This circuit board reads the rotor angle of an eight-pole motor for its drive. It lies on the rear face of the motor's barrel; 0° points at the window in the rear cover.

- Barrel: face from radius 32 to 40 mm, with M3 threads 35 mm out at ±35°.
- The signals must be adjustable by 8 electrical degrees each way, which is 2° of turn.
- Three sensors, 13.6 mm out at -30°, 0° and 30°, each with three leads 1.27 mm apart.
- Their holder has two pegs of 1.8 mm, 16 mm out at ±52°.
- Connector: eight pins 3 mm apart, in a row 24.5 mm from the axis, facing the window.
- The shaft and its key turn within a radius of 7 mm.
- The magnet ring that the sensors read is 24 mm across and turns inside the barrel, 1 mm from the board.
- Cover bosses start at radius 29.3 mm, from 47.5° on either side. Between them, across 0°, the cover's wall (from radius 37.2 mm) is cut away to 5.5 mm from the barrel's face.
- 5 V, dry air. 6,000 a year.

The sensors sit near the shaft and the screws out on the barrel, so the board is a sector that bridges the two. It is FR4, 2 mm thick, as it hangs inward from its outer edge and takes the push of the plug.

It runs from radius 11.5 to 39 mm and 43° to each side. Turned by its full 2°, it still stays at least 2.5° clear of the cover's bosses. Inside radius 24 mm it widens to 66° a side, which gives the holder's pegs at 52° their ground.

The screw holes are arcs, 3.2 mm wide, that let the board turn 2° each way about the shaft. All three sensors then shift together, and their spacing stays true.

Holes of 0.75 mm take the sensor leads, 1 mm holes the connector's pins and 2 mm holes the pegs.

The part in FreeCAD (millimetres):

```python
"""Hall board."""

import math
import FreeCAD as App
import Part
from FreeCAD import Vector

M3 = (3, 2.5, 3.2)
BOARD_T, BOARD_R, BOARD_ANGLE = 2, 39, 43
BOARD_IN, BOARD_MID, BOARD_MID_ANGLE = 11.5, 24, 66
BOARD_SCREW_R, BOARD_SCREW_ANGLE, TIMING = 35, 35, 2  # slots allow 8 electrical degrees each way
HALL_R, HALL_ANGLES = 13.6, (-30, 0, 30)  # 120 electrical degrees apart
HALL_PITCH = 1.27
HALL_HOLE = 0.75
PEG_D, PEG_R, PEG_ANGLE = 2, 16, 52
HEADER_WAYS, HEADER_PITCH, HEADER_HOLE = 8, 3, 1
HEADER_PINS = 24.5
HEADER_YS = [(k - (HEADER_WAYS - 1) / 2) * HEADER_PITCH for k in range(HEADER_WAYS)]
BOARD_SCREW_ANGLES = (-BOARD_SCREW_ANGLE, BOARD_SCREW_ANGLE)


def polar(r, angle):
    return Vector(r * math.cos(math.radians(angle)), r * math.sin(math.radians(angle)), 0)


def arc(r, start, end):
    return Part.Arc(polar(r, start), polar(r, (start + end) / 2), polar(r, end)).toShape()


def arc_slot(r, half, width, middle=0):
    a0, a1 = middle - half, middle + half
    r0, r1 = r - width / 2, r + width / 2
    tip0 = polar(r, a0) + polar(width / 2, a0 - 90)
    tip1 = polar(r, a1) + polar(width / 2, a1 + 90)
    return Part.Face(Part.Wire([
        arc(r1, a0, a1),
        Part.Arc(polar(r1, a1), tip1, polar(r0, a1)).toShape(),
        arc(r0, a1, a0),
        Part.Arc(polar(r0, a0), tip0, polar(r1, a0)).toShape(),
    ]))


def board_plate():
    """The board with its timing slots. It is drawn as it is assembled: top face up, which is toward the rear cover."""
    a, m = BOARD_ANGLE, BOARD_MID_ANGLE
    outline = Part.Wire([
        arc(BOARD_R, -a, a),
        Part.makeLine(polar(BOARD_R, a), polar(BOARD_MID, a)),
        arc(BOARD_MID, a, m),
        Part.makeLine(polar(BOARD_MID, m), polar(BOARD_IN, m)),
        arc(BOARD_IN, m, -m),
        Part.makeLine(polar(BOARD_IN, -m), polar(BOARD_MID, -m)),
        arc(BOARD_MID, -m, -a),
        Part.makeLine(polar(BOARD_MID, -a), polar(BOARD_R, -a)),
    ])
    plate = Part.Face(outline).extrude(Vector(0, 0, BOARD_T))
    corners = [e for e in plate.Edges if e.BoundBox.ZLength > BOARD_T / 2]
    plate = plate.makeFillet(1.2, corners)
    for angle in BOARD_SCREW_ANGLES:
        slot = arc_slot(BOARD_SCREW_R, TIMING, M3[2], angle)
        slot.translate(Vector(0, 0, -1))
        plate = plate.cut(slot.extrude(Vector(0, 0, BOARD_T + 2)))
    return plate


def hole(d, point):
    return Part.makeCylinder(d / 2, BOARD_T + 2, point - Vector(0, 0, 1))


holes = [hole(HEADER_HOLE, Vector(HEADER_PINS, y, 0)) for y in HEADER_YS]
for angle in HALL_ANGLES:
    for k in (-1, 0, 1):
        holes.append(hole(HALL_HOLE, polar(HALL_R, angle) + polar(k * HALL_PITCH, angle + 90)))
for angle in (-PEG_ANGLE, PEG_ANGLE):
    holes.append(hole(PEG_D, polar(PEG_R, angle)))

board = board_plate().cut(Part.makeCompound(holes))

result = board
Part.show(result)
```
